Design the outer covering for the back of a jewelry box's base. The sides are covered in white hair-on-hide, 1.2 mm thick, and the back must match.

The wooden core behind it is 238.6 mm long and 64.8 mm high, with its upright corners rounded to 1.5 mm. Suede, 0.6 mm thick, lies on the top edge, and the covering has to hide its cut edge too. The side coverings begin about 4.5 mm forward of the core's back face.

Two brass hinges cross the top edge. Each runs from 84.5 to 117 mm from the middle, and its underside is 2.5 mm below the wood's top edge. A row of decorative stitching goes round the panel near its edge. Hands rub the corners whenever the box is carried. Make 300 a year.

To match the sides, this is hair-on-hide, 1.2 mm thick. The main choice is where it ends. A joint on the corner would be rubbed open, so the panel goes round both corners and lies 3 mm along each side wall, where the side coverings press against it. The bend is 1.5 mm inside, more than the hide's thickness.

It is 241 mm wide over the corners and 65.4 mm high, which covers the wood and the edge of the suede.

Two notches clear the hinges. Each is 32.9 mm wide, 0.2 mm more than the brass at each end, and 3.3 mm deep, which ends 0.2 mm below it. About 3 mm of hide remains between notch and corner.

A steel-rule die cuts the panel flat, since a laser would singe the hair. It is sewn flat, then cemented to the core and laid round the corners.

The model, in OpenSCAD:

```openscad
// Base back hide.

$fn = 96;

LENGTH = 241;
BASE_HEIGHT = 66;
GAP = 0.4;
HIDE = 1.2;
SUEDE = 0.6;
WALL = 12;
CORNER = 1.5;
PLAY = 0.2;
CORE_L = LENGTH - 2 * HIDE;
BASE_WALL = BASE_HEIGHT - 2 * SUEDE;
TAIL = 3;  // how far the front and back hides lie on the side walls, past the corners
LEG_W = 7.5;
REAR_LEG = 32.5;
LEAF = 3.2;  // a leaf's thickness
LEAF_GAP = 0.2;  // the gap between the shut leaves
LEAF_BACK = LEAF + LEAF_GAP / 2;
HINGE_X = (CORE_L - WALL) / 2;
HINGE_Z = SUEDE + GAP / 2;
RECESS = LEAF_BACK - HINGE_Z;
HINGE_NOTCH = RECESS + SUEDE + PLAY;  // in the hide
HINGE_NOTCHES = [
    for (hand = [1, -1])
        [hand * (HINGE_X + (LEG_W - REAR_LEG) / 2), REAR_LEG + 2 * PLAY, HINGE_NOTCH]
];
BASE_FACE = [LENGTH, BASE_WALL + SUEDE];
eps = 0.01;

module rounded_profile(width, top, radius, bottom = -(CORNER + TAIL)) {
    hull() {
        for (side = [-1, 1])
            translate([side * (width / 2 - radius), top - radius])
                circle(r = radius);
        translate([-width / 2, bottom])
            square([width, top - radius - bottom]);
    }
}

// Hair side up; each end goes right round a corner. Its hand-rubbed edges are square
module hide(width, height, notches = []) {
    difference() {
        rotate([90, 0, 0])
            linear_extrude(height = height, center = true)
                difference() {
                    rounded_profile(width, HIDE, CORNER + HIDE);
                    rounded_profile(width - 2 * HIDE, 0, CORNER, -(CORNER + TAIL) - eps);
                }
        for (n = notches)
            translate([n[0], height / 2, 0])
                cube([n[1], 2 * n[2], 2 * (HIDE + eps)], center = true);
    }
}

hide(BASE_FACE[0], BASE_FACE[1], HINGE_NOTCHES);
```
